A drive gear sits on a plastic cross axle between two fixed rails of a toy robot. A small stop on each side of the gear keeps gear and axle from wandering along.

- Axle: cross section, 4.75 mm over the arms, arms 1.8 mm wide, turning at 70 rpm together with the stop.
- From the rail's face at 0, the gear's hub starts at 5.1 mm.
- The rail has a 4.9 mm hole for the axle, with a recess 6.1 mm across in its face. The stop must not sink into it.
- A child slides the stop along the axle by hand, with 25 N at most, and it then stays where it is put.
- The set works in steps of 8 mm and half steps.

40,000 a year are needed.

The stop is a ring 3.8 mm long: half a step, less 0.2 mm so that it can turn beside the rail. It fits the 5.1 mm gap with room to place it.

Its ends are 7.4 mm across. That is wider than the rail's 6.1 mm recess, so it runs on the rail's face and can't drop in.

The cross hole is 0.04 mm larger than the axle and slides freely by itself. The hold comes from four crush ribs at the arms' ends, 0.4 mm wide and 0.6 mm long, which grip by 0.09 mm across. Ribs along the whole length would grip much harder than a child can push.

It is moulded in ABS. Between its two 1.2 mm flanges the waist is 6.8 mm, and this groove is why the tool closes round it with two side cores.

The part in OpenSCAD (millimetres):

```openscad
// Half bush. The axle runs along Z; z = 0 is the middle of the bush's length, not the rail's face.

$fn = 96;

PITCH = 8;
CROSS_D = 4.75;
CROSS_ARM = 1.8;
// a cross hole's play, and the crush ribs that grip in it
CROSS_PLAY = 0.04;
CROSS_RIB_W = 0.4;
CROSS_RIB_L = 0.6;
CROSS_GRIP = 0.09;
BUSH_D = 7.4;
BUSH_WAIST = 6.8;
BUSH_FLANGE = 1.2;
HALF_BUSH_L = 3.8;

// The hole for a cross: its flanks carry the torque.
module cross_socket() {
    for (a = [0, 90])
        rotate(a)
            square([CROSS_D + CROSS_PLAY, CROSS_ARM + CROSS_PLAY], center = true);
}

// A crush rib at the end of each arm grips the cross; it is short, so that a child's fingers can slide the piece on and off.
module cross_ribs() {
    for (a = [0 : 90 : 270])
        rotate(a)
            translate([(CROSS_D - CROSS_GRIP) / 2, -CROSS_RIB_W / 2, -CROSS_RIB_L / 2])
                cube([CROSS_ARM, CROSS_RIB_W, CROSS_RIB_L]);
}

module cross_hole() {
    difference() {
        linear_extrude(height = PITCH, center = true)
            cross_socket();
        cross_ribs();
    }
}

length = HALF_BUSH_L;

step = (BUSH_D - BUSH_WAIST) / 2;
half = [
    [0, length / 2],
    [BUSH_D / 2, length / 2],
    [BUSH_D / 2, length / 2 - BUSH_FLANGE],
    [BUSH_WAIST / 2, length / 2 - BUSH_FLANGE - step]
];

difference() {
    rotate_extrude()
        polygon(concat(
            [for (p = half) [p[0], -p[1]]],
            [for (i = [len(half) - 1 : -1 : 0]) half[i]]
        ));
    cross_hole();
}
```
